We need a sacrificial end stop for the shoulder of a welding robot. At full speed the arm and its motor's rotor bring roughly 260 J. It has to stop within about 22 mm at a radius of 124.5 mm, because beyond that it touches the column. A lug on the arm strikes one end of the part, between radii of 113.5 and 136 mm. The other end leans on a steel strip that is 20 mm thick and lies between radii of 113 and 136 mm. Both sit on the same flat aluminium face. For the stop's screw this face has an M5 thread, on a radius of 122.5 mm and 5 degrees beyond the strip's end. There are 24 degrees of arc between the strip's end and the place where the lug must first touch. Each robot has two, one for each direction, so 800 a year plus spares. It must be quick to replace after a crash.

260 J over 22 mm is a mean force of about 12 kN. On an end of 23 x 20 mm that is 26 MPa, which calls for a tough polyurethane that can be crushed hard once and then thrown away. The real crush has to be tested.

The block fills its 24 degrees, 52 mm along the middle, so 22 mm of travel squeezes it by some 40 percent. A grade of 95 Shore A, with a modulus of about 44 MPa, is too soft for that: its push climbs from nothing to about 35 MPa and averages only 14 of the 26 MPa. It would take up about 140 of the 260 J, and the arm would touch the column. So the block is of a harder grade, about 55 Shore D, and is ordered by its modulus, about 100 MPa. By the same reckoning it can take up 140 x 100 / 44, or about 320 J, in 22 mm, and it stops the 260 J in about 20 mm. Its push then ends near 70 MPa, or 32 kN, which the lug and the strip have to bear. The crush test has to confirm the grade. The block has the strip's radii and thickness, and the whole end is backed by steel. It is milled from plate, since the number is too small for a mould.

One 6 mm hole takes a shoulder screw whose 20 mm shank matches the thickness, so the head holds the block without squeezing it. The hole is about 11 mm from the strip's end, which leaves most of the length free to shorten. The shape is the same from both faces, so one part turned over serves both ends.

CAD program (CadQuery, mm):

```python
"""Shoulder buffer, of polyurethane: about 55 Shore D, modulus about 100 MPa."""

import math
import cadquery as cq


def polar(radius, angle, centre=(0, 0)):
    return centre[0] + radius * math.cos(math.radians(angle)), centre[1] + radius * math.sin(math.radians(angle))


inner, outer = 113, 136
thick = 20
circle = 122
buffer = 24
pin = 5

result = (
    cq.Workplane("XY")
    .moveTo(inner, 0)
    .lineTo(outer, 0)
    .threePointArc(polar(outer, buffer / 2), polar(outer, buffer))
    .lineTo(*polar(inner, buffer))
    .threePointArc(polar(inner, buffer / 2), (inner, 0))
    .close()
    .extrude(thick)
    .faces(">Z")
    .workplane(origin=(0, 0, thick))
    .pushPoints([(circle, circle * math.tan(math.radians(pin)))])
    .hole(6)
)
```
